A folding load support hinges on a 19 mm tube (19.2 with paint) that lies in the inner corner of a steel plate. Its axis is 9.6 from the vertical face behind it and 9.6 above the floor of the plate. Two clips keep it there, so we need 8,000 a year.

Each is fixed to the vertical face by two M5 screws, 36 apart and 30.4 above the tube's axis. The face ends 39.4 above the axis. Along the tube there are 85 mm free between the support's bars.

The tube turns by 89 degrees. The clip's hold must keep the support upright when the truck jolts, yet let a hand swing it with less than 50 N, 515 mm from the hinge. A loaded support lifts the tube with 246 N at each clip. There is no room for oil or adjustment.

Holding the tube and braking it can be one job if the clip is a spring. I stamp it from spring steel strip, 1.5 thick and 60 wide, and coat it with zinc flake against rain, since electroplating could let hydrogen crack the hard steel.

A flat back lies on the vertical face up to its top edge, with two 5.5 mm holes for the screws. Below them the fitted strip bends forward over the tube, slopes down at 20 degrees from level, and bends again round its front. A short lip ends 2 mm below the axis. So the tube is pressed back and down into its corner.

But made to that shape, the clip would only touch the tube, with no press and no brake. So I make the upper bend 10 degrees flatter, 60 instead of 70. Its inner radius grows from 9 to 10.6 mm, so that the strip keeps its length and still fits the tube once sprung. The free strip slopes down at 30 degrees, and the tube forces it up and forward as the clip is screwed on. The program draws it free.

Sprung by 10 degrees, each clip presses on the tube with about 1,300 N, on a lever of 18.7 mm from the screws. Across their holes a section of 49 × 1.5 is left, and that gives about 1,320 MPa, so the strip needs a tensile strength of at least 1,600 MPa. The lift of 246 N is less than the press and hardly adds to it. Both bends are open and wide, at 9.6 mm or more inside, so the hard strip doesn't crack. The friction itself has to be proved by test.

CAD program (CadQuery, mm):

```python
"""Hinge clip, drawn free, as it is made; the tube springs its upper bend from 60 to 70 degrees."""

from math import cos, radians, sin, tan
import cadquery as cq

TUBE_D = 19
PLATE_T = 5
FLANGE_H = 54
HINGE_R = TUBE_D / 2 + 0.1  # over the powder coat
HINGE_Z = PLATE_T + HINGE_R
CLIP_W = 60
CLIP_T = 1.5
CLIP_R, CLIP_ANGLE, CLIP_LIP = 9, 70, 2  # as sprung onto the tube
CLIP_FREE = 10  # degrees by which the upper bend is made flatter
SCREW_PITCH, SCREW_Z, SCREW_HOLE = 36, 45, 5.5  # for M5


def on_arc(centre, radius, angle):
    """The point (y, z) at an angle on an arc."""
    return (centre[0] + radius * cos(radians(angle)), centre[1] + radius * sin(radians(angle)))


half = tan(radians(CLIP_ANGLE / 2))
top = FLANGE_H - HINGE_Z
slope = HINGE_R / half - (CLIP_R + CLIP_T) * half  # length between the bends

# free, the upper bend is wider but just as long, and all beyond it is turned toward the tube
free_angle = CLIP_ANGLE - CLIP_FREE
free_r = (CLIP_R + CLIP_T / 2) * CLIP_ANGLE / free_angle - CLIP_T / 2
bend = (HINGE_R - free_r - CLIP_T, HINGE_R / half + (CLIP_R + CLIP_T) * half)
front = on_arc(on_arc(bend, free_r + CLIP_T + HINGE_R, -free_angle), slope, -free_angle - 90)
lip = on_arc(front, CLIP_LIP, 270 + CLIP_FREE)

clip = (
    cq.Workplane("YZ")
    # inner face, from the top edge to the end of the lip
    .moveTo(HINGE_R, top)
    .lineTo(*on_arc(bend, free_r + CLIP_T, 0))
    .threePointArc(
        on_arc(bend, free_r + CLIP_T, -free_angle / 2),
        on_arc(bend, free_r + CLIP_T, -free_angle),
    )
    .lineTo(*on_arc(front, HINGE_R, 180 - free_angle))
    .threePointArc(
        on_arc(front, HINGE_R, 180 + CLIP_FREE - CLIP_ANGLE / 2),
        on_arc(front, HINGE_R, 180 + CLIP_FREE),
    )
    .lineTo(*on_arc(lip, HINGE_R, 180 + CLIP_FREE))
    # outer face, back up to the top edge
    .lineTo(*on_arc(lip, HINGE_R + CLIP_T, 180 + CLIP_FREE))
    .lineTo(*on_arc(front, HINGE_R + CLIP_T, 180 + CLIP_FREE))
    .threePointArc(
        on_arc(front, HINGE_R + CLIP_T, 180 + CLIP_FREE - CLIP_ANGLE / 2),
        on_arc(front, HINGE_R + CLIP_T, 180 - free_angle),
    )
    .lineTo(*on_arc(bend, free_r, -free_angle))
    .threePointArc(on_arc(bend, free_r, -free_angle / 2), on_arc(bend, free_r, 0))
    .lineTo(HINGE_R - CLIP_T, top)
    .close()
    .extrude(CLIP_W / 2, both=True)
)

result = (
    clip.copyWorkplane(cq.Workplane("XZ", origin=(0, 0, SCREW_Z - HINGE_Z)))
    .rarray(SCREW_PITCH, 1, 2, 1)
    .hole(SCREW_HOLE)
)
```
